This frame holds the mechanism of a micro linear servo on its circuit board, in dry or damp air; 100,000 are needed a year. From the centre of the board's top face (x, y, z in mm), a 1.0 mm lead screw runs along x at y 2.5, z 2.2, with a 0.55 mm rear journal between thrust faces at x 7.10 and 7.95 that need 0.1 play and carry 1.1 N either way, and a gear hub at x −8.65; a 4 x 12 mm motor lies parallel at y −1.48, z 2.55, front face at x −7. A 4.2 mm long slider, 2.5 wide at z 0.9 and 1.8 at z 3.15, moves 5.15 either way from x −0.1, with a 0.8 thick tab rising through a 3.2 long neck, and 0.8 mm screws reach 1.7 above the board at (−6.3, −4.1), (0.95, −4.1) and (±4.8, 4.8), beside 0.7 locating holes at (−6.5, −0.1) and (4.3, −0.1).

The gears depend on the distance between motor and screw, so one piece holds both. I mould it in PA6, parted at the sole: the core forms the slider's room and the screw holes, and a slide at each end forms motor seat and bearings.

The housing's flanks and roof are 0.6 mm thick. The roof's slot is 13.8 x 1.0 mm, so the neck clears its ends. Two rings of 5.3 mm outside diameter carry the motor. Their seat is 4.04 mm at the stop and drafted by 0.5 degrees; three ribs on a 3.9 mm circle grip the can where the draft would leave it loose.

The rear wall is 0.75 mm thick at the 0.60 mm bearing, which leaves the 0.1 mm of play. It takes all the thrust, as so thin a wall swells by only 0.01 mm. The 1.05 mm front bearing sits in a boss that ends 0.3 mm short of the gear's hub; swelling of 1.2% between the bearings uses 0.19 of that.

The part in CadQuery (millimetres):

```python
"""Frame."""

from math import copysign, cos, radians, sin, sqrt, tan
import cadquery as cq

DRAFT = 1
WALL = 0.6
LEAD_IN = 0.1
BOARD_W = 15
MODULE = 0.2
PINION_TEETH, GEAR_TEETH = 10, 30
CENTRES = MODULE * (PINION_TEETH + GEAR_TEETH) / 2
SCREW_Y, SCREW_Z, MOTOR_Z = 2.5, 2.2, 2.55
MOTOR_Y = SCREW_Y - sqrt(CENTRES**2 - (MOTOR_Z - SCREW_Z) ** 2)
HOUSING_L, HOUSING_H, HOUSING_FOOT_W, HOUSING_TOP_W = 16, 3.95, 4.2, 3
CORNER_R, END_R, SMALL_R = 0.2, 0.2, 0.15
SLOT_X, SLOT_L, SLOT_W = -0.2, 13.8, 1.0
ROOM_X, ROOM_L = -0.1, 14.5  # between the end walls, along the screw: 0.6 of overrun at each end of the stroke
RINGS, RING_D = [(-5.9, -4.45), (0.4, 2.35)], 5.3
WEB_H = 3.8  # where each ring blends into the housing's shoulder
PAD_W, PAD_FOOT_W, PAD_H = 1.3, 2.5, 3.05  # the flat on each ring, above the motor's axis
CRADLE_X0, CRADLE_X1, CRADLE_Y, CRADLE_H = -7.35, 4.7, -4.1, 1.9
RAIL_W, EDGE_R = 0.8, 0.3
SADDLE_H, WINDOW_W = 3.3, 2.8  # the land between motor and housing, and the two windows under the motor
LIP_D = 3.2  # opening in the lip that stops the motor
MOTOR_SEAT_D, SEAT_DRAFT = 4.04, 0.5  # at the lip, opening toward the rear
CRUSH_D, CRUSH_R, CRUSH_RIBS = 3.9, 0.3, 3  # ribs centre and grip the motor, and glue fills the gap between them
BOSS_D, PILOT_D = 2.1, 0.65
PILOT_L = 2.2  # ends 0.5 past the screw's tip under the rear ring
MOTOR_BOSSES = [(CRADLE_X0 + BOSS_D / 2, CRADLE_Y), (0.95, CRADLE_Y)]
HOUSING_BOSSES, HOUSING_BOSS_H = [(-4.8, 4.8), (4.8, 4.8)], 1.6  # clear of the mounting screws' heads
DOWELS, DOWEL_D, DOWEL_L = [(-6.5, -0.1), (4.3, -0.1)], 0.6, 0.5
BEARING_PLAY = 0.05
BEARING_BOSS_D, BEARING_BOSS_L = 2.2, 0.35  # carries the front bearing out toward the gear
SPOT_D, SPOT_X = 1.3, 7.9  # the square thrust face on the outside of the rear wall
THREAD_D = 1
JOURNAL_D = 0.55  # runs through the rear wall, and its end stops the retainer
TAB_TOP = 6.0
MOTOR_X = -7
SLOPE = tan(radians(DRAFT))
FLANK = (HOUSING_FOOT_W - HOUSING_TOP_W) / 2 / HOUSING_H
ROOM_H = HOUSING_H - WALL
SADDLE_X0, SADDLE_X1 = MOTOR_X + LEAD_IN, CRADLE_X1 - EDGE_R
BEARING_X = -HOUSING_L / 2 - BEARING_BOSS_L
BOSSES = MOTOR_BOSSES + HOUSING_BOSSES


def room_width(z):
    """Inside width of the housing at a height over the board."""
    return HOUSING_FOOT_W - 2 * WALL * sqrt(1 + FLANK**2) - 2 * FLANK * z


def tapered(foot, top, z0, z1, middle=0):
    """Corners of a trapezium."""
    return [(middle - foot / 2, z0), (middle + foot / 2, z0), (middle + top / 2, z1), (middle - top / 2, z1)]


def arched(corners, r):
    """A trapezium with its two upper corners rounded."""
    return cq.Sketch().polygon(corners + corners[:1]).vertices(">Y").fillet(r).reset()


def band(section, x0, x1, edge=0):
    """A section of the frame between two drafted end faces."""
    ends = (
        cq.Workplane("XZ")
        .polyline(tapered(x1 - x0, x1 - x0 - 2 * TAB_TOP * SLOPE, 0, TAB_TOP, (x0 + x1) / 2))
        .close()
        .extrude(BOARD_W, both=True)
    )
    part = cq.Workplane("YZ", origin=(x0 - 1, 0, 0)).placeSketch(section).extrude(x1 - x0 + 2).intersect(ends)
    if edge:
        part = part.faces("<X or >X").edges().filter(lambda e: e.Center().z > 0.01).fillet(edge)
    return part


def turned(outline):
    """A body of revolution about Z from the corners of its half section."""
    return cq.Workplane("XZ").polyline(outline).close().revolve(360, (0, 0), (0, 1))


def along_x(outline, y, z):
    """A body of revolution about a line parallel to X, from (x, radius) corners."""
    return cq.Workplane("XY", origin=(0, y, z)).polyline(outline).close().revolve(360, (0, 0), (1, 0))


def bore(d, mouth, end, lead_in=LEAD_IN):
    """A hole along Z with a lead-in at its mouth."""
    r = d / 2
    return turned([(0, mouth), (r + lead_in, mouth), (r, mouth + copysign(lead_in, end - mouth)), (r, end), (0, end)])


def slider_room():
    """The housing's inside, open toward the board, with the slot in its roof."""
    half = ROOM_L / 2 + SCREW_Z * SLOPE
    section = arched(tapered(room_width(0), room_width(ROOM_H), 0, ROOM_H, SCREW_Y), CORNER_R)
    slot = (
        cq.Workplane("XY", origin=(SLOT_X, SCREW_Y, ROOM_H - CORNER_R))
        .rect(SLOT_L, SLOT_W)
        .extrude(WALL + CORNER_R)
        .edges("|Z")
        .fillet(SMALL_R)
    )
    return band(section, ROOM_X - half, ROOM_X + half, SMALL_R).union(slot)


def motor_seat():
    """The ribbed bore through rings and cradle, with a lead-in at the back and the stop lip in front."""
    r, outline = MOTOR_SEAT_D / 2, [(CRADLE_X0 - 1, 0), (CRADLE_X0 - 1, LIP_D / 2), (MOTOR_X, LIP_D / 2)]
    mouth = r + (CRADLE_X1 - MOTOR_X) * tan(radians(SEAT_DRAFT))
    outline += [(MOTOR_X, r), (CRADLE_X1 - 2 * LEAD_IN, mouth), (CRADLE_X1, mouth + LEAD_IN), (CRADLE_X1, 0)]
    ribs = (
        cq.Workplane("YZ", origin=(MOTOR_X, MOTOR_Y, MOTOR_Z))
        .polarArray(CRUSH_D / 2 + CRUSH_R, 90, 360, CRUSH_RIBS)
        .circle(CRUSH_R)
        .extrude(RINGS[-1][1] - MOTOR_X)
    )
    return along_x(outline, MOTOR_Y, MOTOR_Z).cut(ribs)


def front_bearing():
    """The bore that the thread passes through, with a lead-in at its mouth."""
    r, inner = (THREAD_D + BEARING_PLAY) / 2, ROOM_X - ROOM_L / 2 + LEAD_IN
    return along_x([(inner, 0), (inner, r), (BEARING_X + LEAD_IN, r), (BEARING_X, r + LEAD_IN), (BEARING_X, 0)], SCREW_Y, SCREW_Z)


def rear_bearing():
    """The bore between the two thrust faces, which keep their full width: the lead-in is on the screw's tip."""
    r, inner, outer = (JOURNAL_D + BEARING_PLAY) / 2, ROOM_X + ROOM_L / 2 - LEAD_IN, HOUSING_L / 2
    return along_x([(inner, 0), (inner, r), (SPOT_X, r), (SPOT_X, SPOT_D / 2), (outer, SPOT_D / 2 + LEAD_IN), (outer, 0)], SCREW_Y, SCREW_Z)


def motor_windows():
    """Two openings from the sole up to the motor's seat."""
    windows = cq.Workplane()
    for x0, x1 in ((RINGS[0][1] + CORNER_R, RINGS[1][0] - CORNER_R), (RINGS[1][1] + CORNER_R, CRADLE_X1 - RAIL_W)):
        window = cq.Sketch().rect(x1 - x0, WINDOW_W).vertices().fillet(EDGE_R).reset()
        windows = windows.add(
            cq.Workplane("XY", origin=((x0 + x1) / 2, MOTOR_Y, 0)).placeSketch(window).extrude(CRADLE_H, taper=DRAFT)
        )
    return windows


def cradle_plan(inset):
    """The cradle's outline, drawn in from its foot by the draft."""
    r, front, back = BOSS_D / 2 - inset, CRADLE_Y + inset, SCREW_Y - inset
    x0, x1 = CRADLE_X0 + inset, CRADLE_X1 - inset
    root = sqrt(r**2 - inset**2)
    a, b = [x for x, y in MOTOR_BOSSES]
    outline = (
        cq.Workplane("XY")
        .moveTo(x0, CRADLE_Y)
        .threePointArc((a, CRADLE_Y - r), (a + root, front))
        .lineTo(b - root, front)
        .threePointArc((b, CRADLE_Y - r), (b + root, front))
        .lineTo(x1, front)
        .lineTo(x1, back)
        .lineTo(x0, back)
        .close()
    )
    return (
        cq.Sketch()
        .face(outline.val())
        .vertices(cq.selectors.BoxSelector((a, front - 0.01, -1), (b + r + 0.01, front + 0.01, 1)))
        .fillet(WALL + inset)
        .reset()
        .vertices(cq.selectors.NearestToPointSelector((x1, front, 0)))
        .fillet(WALL - inset)
        .reset()
    )


def ring_section():
    """A ring around the motor, with its flat on top and its web to the housing."""
    ring_r = RING_D / 2
    side_y = MOTOR_Y - ring_r * cos(radians(DRAFT))
    side_z = MOTOR_Z + ring_r * sin(radians(DRAFT))
    pad_foot = MOTOR_Z + sqrt(ring_r**2 - PAD_FOOT_W**2 / 4)
    web = (MOTOR_Y + sqrt(ring_r**2 - (WEB_H - MOTOR_Z) ** 2), WEB_H)
    pad = tapered(PAD_FOOT_W, PAD_W, pad_foot, MOTOR_Z + PAD_H, MOTOR_Y)
    outline = (
        cq.Workplane("XY")
        .moveTo(SCREW_Y, 0)
        .lineTo(side_y - side_z * SLOPE, 0)
        .lineTo(side_y, side_z)
        .radiusArc(pad[0], ring_r)
        .lineTo(*pad[3])
        .lineTo(*pad[2])
        .lineTo(*pad[1])
        .radiusArc(web, ring_r)
        .lineTo(SCREW_Y, WEB_H)
        .close()
    )
    return (
        cq.Sketch()
        .face(outline.val())
        .vertices(cq.selectors.BoxSelector((-BOARD_W, WEB_H - 0.01, -1), (SCREW_Y - 0.01, BOARD_W, 1)))
        .fillet(EDGE_R)
        .reset()
    )


def pilot_holes():
    pins = cq.Workplane()
    for x, y in BOSSES:
        pins = pins.add(bore(PILOT_D, 0, PILOT_L).translate((x, y, 0)))
    return pins


def frame_body():
    """The frame before its screw holes."""
    housing = arched(tapered(HOUSING_FOOT_W, HOUSING_TOP_W, 0, HOUSING_H, SCREW_Y), WALL + CORNER_R)
    ring = ring_section()
    cradle = (
        cq.Workplane("XY")
        .placeSketch(cradle_plan(0), cradle_plan(CRADLE_H * SLOPE).moved(cq.Location((0, 0, CRADLE_H))))
        .loft(ruled=True)
        .faces(">Z")
        .edges()
        .fillet(EDGE_R)
    )
    saddle = cq.Sketch().push([((MOTOR_Y + SCREW_Y) / 2, SADDLE_H / 2)]).rect(SCREW_Y - MOTOR_Y, SADDLE_H).reset()
    boss = cq.Workplane("XY").circle(BOSS_D / 2).extrude(HOUSING_BOSS_H, taper=DRAFT).faces(">Z").edges().fillet(EDGE_R)
    bearing_boss = (
        cq.Workplane("YZ", origin=(BEARING_X, SCREW_Y, SCREW_Z))
        .circle(BEARING_BOSS_D / 2)
        .extrude(BEARING_BOSS_L + END_R, taper=-DRAFT)
    )
    dowel = turned([(0, 0), (0, -DOWEL_L), (DOWEL_D / 2 - LEAD_IN, -DOWEL_L), (DOWEL_D / 2, LEAD_IN - DOWEL_L), (DOWEL_D / 2, 0)])

    frame = band(housing, -HOUSING_L / 2, HOUSING_L / 2, END_R).union(bearing_boss).union(cradle)
    frame = frame.union(band(saddle, SADDLE_X0, SADDLE_X1))
    for x0, x1 in RINGS:
        frame = frame.union(band(ring, x0, x1, SMALL_R))
    for x, y in HOUSING_BOSSES:
        frame = frame.union(boss.translate((x, y, 0)))
    for x, y in DOWELS:
        frame = frame.union(dowel.translate((x, y, 0)))
    for hollow in (slider_room(), motor_seat(), motor_windows(), front_bearing(), rear_bearing()):
        frame = frame.cut(hollow)
    return frame


result = frame_body().cut(pilot_holes())
```
